The stator of a brushless motor is a stack of these sheets, 360,000 a year, round a 53 mm rotor with 12 poles, each 22° wide, that gives 0.83 T in the gap at 550 Hz. It carries 18 coils, one to a tooth, of 35 turns of 0.75 mm wire (0.815 mm over the enamel), on 0.25 mm slot insulation, laid by a needle that needs a 2 mm lane. The stack sits in an aluminium housing bored 90 H6, must not turn in it under 6.5 N m, and gets up to 90 K warmer together with it than when fitted.

At 550 Hz eddy currents decide the sheet, so it is M270-35A, 0.35 mm thick. The quantity pays for a progressive die, which punches the slots, then the bore, and blanks the ring last.

The bore is 54 mm, 0.5 mm clear of the rotor all round. Each tooth gathers the flux of a 20° pitch, 9.4 mm wide, into 4.5 mm, which makes about 1.7 T. The yoke behind the slots is 3.1 mm at its thinnest and carries half a pole's flux at about 1.4 T. The rest of the ring is left to copper. The slot mouth is 2.4 mm, so the needle passes.

The outside is 90.15 mm, for a shrink fit. Heating takes about 0.001 mm of grip per kelvin. With the outside held to -0.025 and +0.07 mm, the loosest stack keeps its grip for about 100 K.

The model, in CadQuery:

```python
"""Lamination."""

import math
import cadquery as cq

SLOTS = 18
SHEET_T = 0.35
STATOR_OD, STATOR_BORE = 90, 54
SHRINK_FIT = 0.15  # the aluminium still grips the stack when the motor is hot
TOOTH_W, SLOT_BOTTOM, SLOT_CORNER_R, SLOT_MOUTH = 4.5, 41.8, 0.8, 2.4
TIP_END, TIP_ROOT, TIP_ROOT_R = 27.9, 28.7, 0.6  # the first two are distances from the axis
HALF_PITCH = 180 / SLOTS


def polar(radius, angle):
    return radius * math.cos(math.radians(angle)), radius * math.sin(math.radians(angle))


def slope(length, angle):
    return length * math.tan(math.radians(angle))


def beside_tooth(along, off):
    """The point that lies along a tooth and off its middle, seen from the slot on the x axis."""
    (x, y), (dx, dy) = polar(along, HALF_PITCH), polar(off, HALF_PITCH - 90)
    return x + dx, y + dy


SLOT_HALF_W = slope(SLOT_BOTTOM, HALF_PITCH) - TOOTH_W / 2 / math.cos(math.radians(HALF_PITCH))
SLOT_ROOT = beside_tooth(TIP_ROOT, TOOTH_W / 2)
SLOT_SIDE = [(STATOR_BORE / 2 - 1, SLOT_MOUTH / 2), (TIP_END, SLOT_MOUTH / 2), SLOT_ROOT, (SLOT_BOTTOM, SLOT_HALF_W)]
SLOT_CORNERS = SLOT_SIDE + [(x, -y) for x, y in SLOT_SIDE[::-1]]

slot = (
    cq.Workplane("XY")
    .polyline(SLOT_CORNERS)
    .close()
    .extrude(SHEET_T)
    .edges("|Z")
    .filter(lambda e: abs(e.Center().x - SLOT_ROOT[0]) < 0.01)
    .fillet(TIP_ROOT_R)
    .edges("|Z and >X")
    .fillet(SLOT_CORNER_R)
)
slots = (
    cq.Workplane("XY")
    .polarArray(0, HALF_PITCH, 360, SLOTS)
    .eachpoint(lambda loc: slot.val().moved(loc))
)

lamination = (
    cq.Workplane("XY")
    .circle((STATOR_OD + SHRINK_FIT) / 2)
    .circle(STATOR_BORE / 2)
    .extrude(SHEET_T)
    .cut(slots)
)

result = lamination
```
